This cover clamps a microswitch onto its holder, next to a turntable on which fruit overhangs the rim. Datum: the holder's flat top, midway between the switch's holes; x points away from the tray.

- Switch: body 19.8 mm along y, x −7.3 to 2.9, 6.4 mm thick; two 2.4 mm holes at (0, ±4.75); solder tags back to x 6.3. Its lever works on the −x side and must stay free.
- Two wires come up through a 6 mm hole at (5.5, 0). The cap moves 1.5 mm either way in x over this hole.
- Two M3 screws come up at (5.5, ±15) and reach 4.1 mm above the holder.
- The switch must not shift on the cap when a lobe hits the roller.
- Fruit sweeps over it as low as z 8 at x −7 and z 12 at x 1.
- The probe's carriage ends its stroke on it: at z 10, over x 3 to 12 and y 13 to 22, with up to 450 N.
- Splashes of juice from above.
- 100 a year.

Passing fruit decides the profile. In front the cap is only as high as the switch, 6.4 mm, where the fruit comes down to 8. Behind x −2 it rises by a slope to a 10 mm bar, which roofs the switch's rear and its tags with 3.6 mm of plastic. The switch's front stays bare on top, from x −7.3 to −2, and juice that lands there can run down to the plunger and into an ordinary microswitch. A 0.8 mm roof there would take half of the 1.6 mm under the fruit, and its edge would still drip onto the plunger. So the cap alone doesn't keep splashes out. I've asked the designer who chooses the switch for a sealed one, IP67, with the same body, holes and lever; the pocket and pegs are drawn for it, and the cap isn't to be made before that switch is chosen. Such a switch isn't sealed at its solder tags; these are sleeved and lie under the bar.

A pocket 20.4 mm wide and 6.4 mm high takes the switch. It is open in front for the lever and runs back to x 10, so the wire hole stays uncovered by the rear wall at either end of the setting. Two 2.2 mm pegs reach 4 mm down into the switch's holes and make it move with the cap.

The cap is 41 mm long, which leaves solid ends for two threaded inserts at (5.5, ±15). The carriage lands on the end at +y, where 450 N gives about 10 MPa.

At this volume I print it, solid, in PETG. It lies on its top so the pegs grow upward, and supports carry the low front step.

The model, in build123d:

```python
"""Switch cap. Its front is no higher than the switch, and its bar stands back: fruit passes 1.6 above the front."""

from build123d import *

insert_d = 4
switch_l = 19.8
switch_t = 6.4
switch_holes = 9.5
switch_set = 3
cap_front, cap_rear, cap_l, cap_h, cap_bar, cap_slope = -7, 12.5, 41, 10, -2, 2.6
holder_screw_at = (5.5, 15)
holder_wire_at = (5.5, 0)
wire_hole = 6
DOWN = (Align.CENTER, Align.CENTER, Align.MAX)


def under(points, z):
    """Places that face down."""
    return [Location((x, y, z), (180, 0, 0)) for x, y in points]


with BuildPart() as p:
    with BuildSketch(Plane.XZ):
        Polygon(
            (cap_front, 0), (cap_rear, 0), (cap_rear, cap_h), (cap_bar + cap_slope, cap_h),
            (cap_bar, cap_h - cap_slope), (cap_bar, switch_t), (cap_front, switch_t), align=None,
        )
    extrude(amount=cap_l / 2, both=True)
    fillet(p.edges().filter_by(Axis.Z).group_by(Axis.X)[0], 2)
    chamfer(p.edges().group_by(Axis.X)[-1], 0.5)
    # Room for the switch and its sleeved tags, and two pegs that locate it.
    # The switch's front stays bare on top, so the switch must be a sealed one, IP67
    with Locations((cap_front, 0, 0)):
        Box(holder_wire_at[0] + (wire_hole + switch_set) / 2 - cap_front, switch_l + 0.6, switch_t, align=(Align.MIN, Align.CENTER, Align.MIN), mode=Mode.SUBTRACT)
    with Locations((0, 0, switch_t)), GridLocations(0, switch_holes, 1, 2):
        Cylinder(2.2 / 2, 4, align=DOWN)
    chamfer(p.edges(Select.LAST).group_by(Axis.Z)[0], 0.3)
    with Locations(under([(holder_screw_at[0], s * holder_screw_at[1]) for s in (1, -1)], 0)):
        Cylinder(insert_d / 2, cap_h - 1.4, align=DOWN, mode=Mode.SUBTRACT)

result = p.part
```
